Design the part that mounts the shoulder motor inside a robot's upper arm, in line with the reducer.

Datum: the arm's web, a faced seat of Ø118 with a Ø50 bore, 10 mm thick. Behind it lies the reducer. Twelve M5 × 20 screws on Ø72, at 0°, 30° and so on, go in from the motor's side, clamp your part and the web, and need 6 mm of thread in the reducer.

The motor's face belongs 16 mm from the web. It has a Ø70 × 3 pilot and four M6 screws on Ø90, at 45°. It weighs 2.8 kg, is 128 mm long and gives 7 N m at peak. Its coupling, Ø33, turns in the middle. A plastic cable drum is held on the motor's side by two M3 screws on Ø109.2, at 0° and 180°.

300 a year.

Everything here is round and must share one axis, so the plate is turned from 6061-T6 bar, then drilled and tapped. Aluminium is ample for 7 N m and a 2.8 kg motor.

It is a Ø116 disc, 16 mm thick, which puts the motor's face where it belongs. A Ø49.96 spigot, 5 mm long, centres it in the web's Ø50 bore. A Ø70 recess, 3.5 mm deep, takes the motor's pilot. The Ø37 hole leaves 2 mm round the coupling.

The twelve M5 heads must vanish under the motor. Ø10 counterbores, 12 mm deep, leave 4 mm of metal below them: 4 + 10 mm of web uses 14 of the screw's 20 mm, and 6 mm reach the reducer.

The M6 threads run through the full 16 mm. The drum's two M3 threads are blind, 7 mm deep.

The model, in FreeCAD:

```python
"""J2 motor plate."""

import math
import FreeCAD as App
import Part
from FreeCAD import Vector

LEAD = 0.5  # lead-in chamfer
PLAY = 0.04
PITCH = {3: 0.5, 4: 0.7, 5: 0.8, 6: 1, 8: 1.25, 10: 1}
CLEAR = {3: 3.4, 4: 4.5, 5: 5.5, 6: 6.6}
SPOT = {3: 6, 4: 8, 5: 10}  # counterbores
UNIT_32 = {"count": 12, "screw": 5, "out_pcd": 72}
MOTOR_750 = {"pilot": 70, "pilot_h": 3, "pcd": 90, "screw": 6, "count": 4}
SHOULDER_LOOP = {"drum_d": 103}  # the cable drum's diameter
SHOULDER = {"unit": UNIT_32, "motor": MOTOR_750, "wall": 37, "plate_d": 116, "plate_z": 21, "spigot": 50, "quill_d": 32, "loop": SHOULDER_LOOP}
PLATE_SEAT = {4: 3, 5: 4}
LANE = 6.2
DRUM_SCREW = 3


def polar(r, angle):
    return r * math.cos(math.radians(angle)), r * math.sin(math.radians(angle))


def ring(count, pcd, start=0):
    return [polar(pcd / 2, start + 360 * k / count) for k in range(count)]


def outline(points):
    """A closed face through corners (x, z); a negative third number chamfers that corner."""
    corners = [Vector(p[0], 0, p[1]) for p in points]
    path = []
    for i, p in enumerate(points):
        corner = corners[i]
        if len(p) > 2:
            for other in (corners[i - 1], corners[(i + 1) % len(corners)]):
                path.append(corner + (other - corner).normalize() * -p[2])
        else:
            path.append(corner)
    return Part.Face(Part.makePolygon(path + [path[0]]))


def turned(points):
    """The solid that a profile of (radius, z) gives about z."""
    return outline(points).revolve(Vector(0, 0, 0), Vector(0, 0, 1), 360)


def pilot_drill(d, depth):
    """Diameter and full depth of the drill that starts these tapped holes."""
    return d - PITCH[d], depth + 3 * PITCH[d]


def drill(solid, *patterns):
    """Cuts patterns of (places, diameter, depth, kind) into the solid, upwards from z = 0."""
    tools = []
    for at, d, depth, kind in patterns:
        shape = [(0, 0), (d / 2, 0), (d / 2, depth)]
        if kind.endswith("blind"):
            pilot_d, deep = pilot_drill(d, depth)
            shape += [(pilot_d / 2, depth), (pilot_d / 2, deep), (0, deep + 0.3 * pilot_d)]
        else:
            shape += [(0, depth)]
        tool = turned(shape)
        tools += [tool.translated(Vector(x, y, 0)) for x, y in at]
    return solid.cut(tools)


def output_holes(unit):
    return ring(unit["count"], unit["out_pcd"])


def motor_holes(motor):
    return ring(motor["count"], motor["pcd"], 45)


def plate_profile(joint):
    """A motor plate: the motor's face is z = 0, and its spigot centres in the link's wall."""
    motor, thick, hole = joint["motor"], joint["wall"] - joint["plate_z"], joint["quill_d"] / 2 + 2.5
    pilot, floor = motor["pilot"] / 2, motor["pilot_h"] + 0.5
    rim = joint["plate_d"] / 2
    spigot = (joint["spigot"] - PLAY) / 2
    return [(pilot, 0, -LEAD), (rim, 0, -LEAD), (rim, thick, -LEAD), (spigot, thick), (spigot, thick + 5, -1), (hole, thick + 5, -LEAD),
            (hole, floor, -LEAD), (pilot, floor)]


def drum_screws(joint, start=0):
    """In the middle of the cables' lane, which runs round the drum and is LANE wide; the first lies at the angle start."""
    return ring(2, joint["loop"]["drum_d"] + LANE, start)


def plate_holes(joint):
    unit, motor, thick = joint["unit"], joint["motor"], joint["wall"] - joint["plate_z"]
    at, screw = output_holes(unit), unit["screw"]
    return ((at, CLEAR[screw], thick, "drill"), (at, SPOT[screw], thick - PLATE_SEAT[screw], "sink"),
            (motor_holes(motor), motor["screw"], thick, "tap"), (drum_screws(joint), DRUM_SCREW, 7, "tap blind"))


joint = SHOULDER

plate = turned(plate_profile(joint))
plate = drill(plate, *plate_holes(joint))

result = plate.removeSplitter()
Part.show(result)
```
